This holder carries a 75 g cube action camera, 38 x 38 mm and 36 mm deep, over the nose of a racing quadcopter; it must keep it in at 8 N in flight and 29 N in a knock, yet let the pilot take it out by hand. It hangs on two cross axes: at the rear an M3 bolt with a locknut through a 13.3 mm wide riser, and 31.5 mm ahead a 20 mm long M3 standoff in a link with an 8.4 mm round head. The riser reaches 5.2 mm above the line through both axes, propellers leave 22 mm on each side of the middle, cars get to 60 °C, and 500 are made a year.

Printed PETG stays firm in a hot car and needs no mould, but it can't stretch round a camera as a soft sleeve would. So the pocket is 38.4 mm square, and the bar ahead of each side window acts as a spring. A 0.9 mm lip on it gives 0.7 mm as the camera passes, then presses on its front edge. I estimate at least 38 N to pull the camera out, still to be tested. It is pushed out through the back window.

The sleeve is 42 mm wide with 1.8 mm walls, inside the propellers' limit, and starts 6 mm above the axes to clear the riser.

The rear lugs are 13.5 mm apart, so the bolt can draw them onto the riser; one has a trap for the locknut. Printed on its back, the sleeve has layers running round it, and gussets carry the front lugs.

The part in FreeCAD (millimetres):

```python
"""Camera holder. The rear pivot is its origin, and the camera looks along -y."""

import FreeCAD as App
import Part
from FreeCAD import Vector
from math import asin, atan2, cos, hypot, pi, radians, sin, tan

M3_PRINTED_HOLE = 3.4
LEAD_IN = 0.3  # chamfer on the mouths and edges that meet in assembly
CAGE_W = 20  # length of the stock standoff between the front lugs
PRINT_PLAY, BED_CHAMFER = 0.4, 0.4  # play across the camera in its pocket, half of it across the riser; chamfer on the edges at the printer's bed
RISER_W = 13.3
SLEEVE, SLEEVE_R, SLEEVE_L, BACK_WALL, RIM_R = 42, 7.5, 47, 7, 1.2
CAMERA, CAMERA_L = 38, 36  # a cube camera of the Session kind, 38 x 38 x 36
POCKET = CAMERA + PRINT_PLAY
SLEEVE_WALL = (SLEEVE - POCKET) / 2
LIP, LIP_W, LIP_LAND, LIP_PRELOAD = 0.9, 8, 0.6, 0.3  # a stiff sleeve can't stretch, so the bar ahead of each side window springs 0.7 and a lip on it keeps the camera
LUG_PITCH, LUG_DROP, LUG_R, LUG_X = 31.5, 6, 4.4, 13.25
REAR_LUG_GAP, LUG_EDGE = RISER_W + PRINT_PLAY / 2, 0.6  # the pivot bolt draws the lugs in by that play; chamfer on their inner edges
GUSSET_END, GUSSET_BLEND, LUG_BLEND = 16, 10, 1.5
SIDE_WINDOW_AT, SIDE_WINDOW_L, SIDE_WINDOW_H, SIDE_WINDOW_R = 25.3, 29, 20, 1.5
BACK_WINDOW_W, BACK_WINDOW_H, BACK_WINDOW_R = 26.5, 32, 4
TOP_WINDOW = [(11, 13, 3), (4.5, 32.5, 3)]  # half width, distance from the back, radius
HEAD_SEAT_D, BUTTON_SINK, CAP_SINK, NUT_SINK, NUT_TRAP = 6.2, 1.5, 4, 2.5, 5.7  # seats in the lugs; the pivot bolt stands two threads out of its locknut


def mirrored(corners):
    """The other half of an outline, running back."""
    return [(-x, y, r) for x, y, r in reversed(corners)]


def outline(corners, place):
    """A face through corners (x, y, radius)."""
    points = [Vector(x, y, 0) for x, y, r in corners]
    starts, ends, edges = [], [], []
    for i, (x, y, r) in enumerate(corners):
        p = points[i]
        start, end = p, p
        if r:
            a = (points[i - 1] - p).normalize()
            b = (points[(i + 1) % len(points)] - p).normalize()
            half = a.getAngle(b) / 2
            start, end = p + a * (r / tan(half)), p + b * (r / tan(half))
        starts.append(start)
        ends.append(end)
    for i, (x, y, r) in enumerate(corners):
        if r:
            p = points[i]
            inward = (starts[i] + ends[i]) * 0.5 - p
            half = (starts[i] - p).getAngle(ends[i] - p) / 2
            middle = p + inward.normalize() * (r / sin(half) - r)
            edges.append(Part.Arc(starts[i], middle, ends[i]).toShape())
        edges.append(Part.LineSegment(ends[i], starts[(i + 1) % len(points)]).toShape())
    face = Part.Face(Part.Wire(edges))
    face.Placement = place
    return face


def rectangle(width, height, r, x=0, y=0):
    """Corners of a rounded rectangle about (x, y)."""
    w, h = width / 2, height / 2
    return [(x - w, y - h, r), (x + w, y - h, r), (x + w, y + h, r), (x - w, y + h, r)]


HOLDER_MIDDLE = LUG_DROP + SLEEVE / 2
HOLDER_BACK = App.Placement(Vector(0, LUG_R, HOLDER_MIDDLE), App.Rotation(Vector(1, 0, 0), 90))
SIDEWAYS = App.Rotation(Vector(1, 1, 1), 120)  # outlines in y and z


def sleeve_section(across):
    """A rounded square that runs parallel to the sleeve's outside."""
    return outline(rectangle(across, across, SLEEVE_R - (SLEEVE - across) / 2), HOLDER_BACK)


window_z = (BACK_WINDOW_H - POCKET) / 2
wall, mouth = POCKET / 2, LUG_R - SLEEVE_L + LEAD_IN
lip_foot = LUG_R - BACK_WALL - CAMERA_L + PRINT_PLAY / 2 + LIP_PRELOAD
lip = [(wall, lip_foot, 0), (wall - LIP, lip_foot - LIP, 0), (wall - LIP, lip_foot - LIP - LIP_LAND, 0), (wall, mouth, 0)]

holder = sleeve_section(SLEEVE).extrude(Vector(0, -SLEEVE_L, 0))
front = min(holder.Faces, key=lambda f: f.CenterOfMass.y)
holder = holder.makeFillet(RIM_R, front.Edges)
rear = max(holder.Faces, key=lambda f: f.CenterOfMass.y)
holder = holder.makeChamfer(BED_CHAMFER, rear.Edges)
pocket = sleeve_section(POCKET).extrude(Vector(0, -SLEEVE_L, 0))
pocket.translate(Vector(0, -BACK_WALL, 0))
holder = holder.cut(pocket).removeSplitter()
front = min(holder.Faces, key=lambda f: f.CenterOfMass.y)
inner = min(front.Wires, key=lambda w: w.BoundBox.XLength)
holder = holder.makeChamfer(LEAD_IN, inner.Edges)

lip_place = App.Placement(Vector(0, 0, HOLDER_MIDDLE - LIP_W / 2), App.Rotation())
lips = [outline(corners, lip_place).extrude(Vector(0, 0, LIP_W)) for corners in (lip, mirrored(lip))]
holder = holder.multiFuse(lips).removeSplitter()

back_window = outline(rectangle(BACK_WINDOW_W, BACK_WINDOW_H, BACK_WINDOW_R, 0, window_z), HOLDER_BACK)
holder = holder.cut(back_window.extrude(Vector(0, -BACK_WALL, 0))).removeSplitter()
side_window = outline(rectangle(SIDE_WINDOW_L, SIDE_WINDOW_H, SIDE_WINDOW_R, LUG_R - SIDE_WINDOW_AT, HOLDER_MIDDLE),
                      App.Placement(Vector(-SLEEVE, 0, 0), SIDEWAYS))
holder = holder.cut(side_window.extrude(Vector(2 * SLEEVE, 0, 0))).removeSplitter()
window = [(x, LUG_R - along, r) for x, along, r in TOP_WINDOW]
top_window = outline(window + mirrored(window), App.Placement(Vector(0, 0, LUG_DROP + SLEEVE), App.Rotation()))
holder = holder.cut(top_window.extrude(Vector(0, 0, -2 * SLEEVE_WALL))).removeSplitter()

root = LUG_DROP + SLEEVE_WALL / 2
ramp = atan2(LUG_DROP, LUG_PITCH - GUSSET_END) + asin(LUG_R / hypot(LUG_DROP, LUG_PITCH - GUSSET_END))
nose, tail = -LUG_PITCH - LUG_R, -GUSSET_END + GUSSET_BLEND / 2
# the lugs' round ends are corners of radius LUG_R
gusset = [(nose, LUG_DROP - (-GUSSET_END - nose) * tan(ramp), LUG_R), (-GUSSET_END, LUG_DROP, GUSSET_BLEND), (tail, LUG_DROP, 0),
          (tail, root, 0), (nose - 2 * LUG_BLEND, root, 0), (nose - 2 * LUG_BLEND, LUG_DROP, 0), (nose, LUG_DROP, LUG_BLEND)]
heel = LUG_R * tan(radians(45 / 2))  # the rear lug leaves the printer's bed at 45 degrees
rear_lug = [(-LUG_R, root, 0), (-LUG_R, -heel - 2 * LUG_R, LUG_R), (LUG_R, -heel, 0), (LUG_R, root, 0)]
for side in (1, -1):
    face = App.Placement(Vector(side * LUG_X, 0, 0), SIDEWAYS)
    inward = Vector(-side, 0, 0)
    # rear lug
    lug = outline(rear_lug, face).extrude(inward * (LUG_X - REAR_LUG_GAP / 2))
    cheek = [e for e in lug.Edges
             if all(abs(v.X - side * REAR_LUG_GAP / 2) < 1e-4 for v in e.Vertexes)
             and e.CenterOfMass.z < LUG_DROP - 1]
    lug = lug.makeChamfer(LUG_EDGE, cheek)
    lug = lug.cut(Part.makeCylinder(M3_PRINTED_HOLE / 2, LUG_X, Vector(side * LUG_X, 0, 0), inward))
    holder = holder.fuse(lug).removeSplitter()
    # front lug with its gusset
    pivot = Vector(side * LUG_X, -LUG_PITCH, 0)
    lug = outline(gusset, face).extrude(inward * (LUG_X - CAGE_W / 2))
    lug = lug.cut(Part.makeCylinder(M3_PRINTED_HOLE / 2, LUG_X, pivot, inward))
    holder = holder.fuse(lug).removeSplitter()
    holder = holder.cut(Part.makeCylinder(HEAD_SEAT_D / 2, BUTTON_SINK, pivot, inward)).removeSplitter()

# seat of the pivot bolt's head
holder = holder.cut(Part.makeCylinder(HEAD_SEAT_D / 2, CAP_SINK, Vector(LUG_X, 0, 0), Vector(-1, 0, 0)))
# trap that holds the locknut
nut_r = NUT_TRAP / 2 / cos(pi / 6)
nut = [(nut_r * cos(radians(a)), nut_r * sin(radians(a)), 0) for a in range(30, 390, 60)]
trap = outline(nut, App.Placement(Vector(-LUG_X, 0, 0), SIDEWAYS)).extrude(Vector(NUT_SINK, 0, 0))
holder = holder.cut(trap).removeSplitter()

result = holder
Part.show(result)
```
